This piece joins a track gearmotor to the side of a robot's hull and lines it up with the sprocket's bearing housing. Measure outward from the hull's side, on the drive axis.

The hull has a 62 mm window and four M6 nuts on an 80 mm circle, at 0, 90, 180 and 270°. The motor lies inside the hull. Its gearhead face is at 0, with a 32 mm spigot 2 mm long and four M5 threads, 11 mm deep, on a 40 mm circle at 45°. The bearing housing sits on your outer face, held by the same four M6 screws, which pass through its flange and you: a 94 mm flange, a 60 mm spigot 1.8 mm long and a 51 mm mouth. The output shaft's 25 mm collar begins 9 mm out.

Torque is 15 Nm, 30 at peak, when the track also pulls on the bearing housing with 421 N. The shafts must run in line. It's outdoors and gets wet. Two per robot, 60 a year.

Alignment decides this part. Gearhead and bearing housing each need a register, and both must share one axis, so I turn the plate from 6061-T6 and bore both registers in one chucking: 32 H7 for the gearhead's spigot and 60 H7, 2 mm deep, for the housing's. With 0.1 mm of play at each spigot, the shafts could sit 0.1 mm out of line. H7 leaves at most 0.03 mm with spigots of full size. I ask their designers for 32 h7 on the gearhead and 60 h6 on the housing, so that both spigots always enter, and even the smallest keep the shafts within 0.05 mm.

The plate is 94 mm across like the housing's flange, which covers the 62 mm window all round. Bare metal faces would still let water through, so both are bedded on sealant, and thread locker seals the M6 threads. It's 8 mm thick, and the 2 mm register leaves 6 mm under the M5 heads. The heads reach a diameter of 48.5 mm, so they stand free in the housing's 51 mm mouth.

At 30 Nm each M5 screw holds 30 / (4 × 0.02) = 375 N and each M6 half of that plus 105 N of the track's pull, which friction under the heads can carry. The holes are therefore plain clearance, 5.5 and 6.6 mm, and leave the centring to the registers.

The model, in build123d:

```python
"""Motor plate."""

from collections import namedtuple
from build123d import *

clear = {3: 3.4, 4: 4.5, 5: 5.5, 6: 6.6}
Turned = namedtuple("Turned", "start outside inside chamfer", defaults=((), 0.4))
drive_flange = 94
drive_circle = 80
gearhead_spigot = 32
gearhead_circle = 40
plate_t = 8
plate_seat = 6
housing_d = 60
motor_plate = Turned(0, [(drive_flange, plate_t)], [(gearhead_spigot, plate_seat), (housing_d, plate_t)])  # both registers H7, bored in one chucking


def contour(piece, inside=False):
    """The (radius, z) corners of a turned piece's outside or bore, with its edges broken."""
    steps, out = (piece.inside or [(0, piece.outside[-1][1])]) if inside else piece.outside, -1 if inside else 1
    points = []
    for k, (d, end) in enumerate(steps):
        start = steps[k - 1][1] if k else piece.start
        for z, way, other in ((start, 1, k - 1), (end, -1, k + 1)):
            drop = out * (d - steps[other][0]) / 2 if 0 <= other < len(steps) else d
            c = min(piece.chamfer, drop / 2, (end - start) / 3) if d and drop > 0 else 0
            points += [(d / 2 - out * c, z), (d / 2, z + way * c)][::way] if c else [(d / 2, z)]
    return points


def half_section(piece):
    outside, inside = contour(piece), contour(piece, inside=True)
    if inside[-1][0] == 0 and inside[0][0] > 0:
        del inside[-1]
        inside.append((0, outside[-1][1]))
    return Plane.XZ * Face(Wire.make_polygon(outside + inside[::-1]))


with BuildPart() as plate:
    revolve(half_section(motor_plate), Axis.Z)
    with PolarLocations(drive_circle / 2, 4):
        Hole(clear[6] / 2)
    with PolarLocations(gearhead_circle / 2, 4, 45):
        Hole(clear[5] / 2)

result = plate.part
```
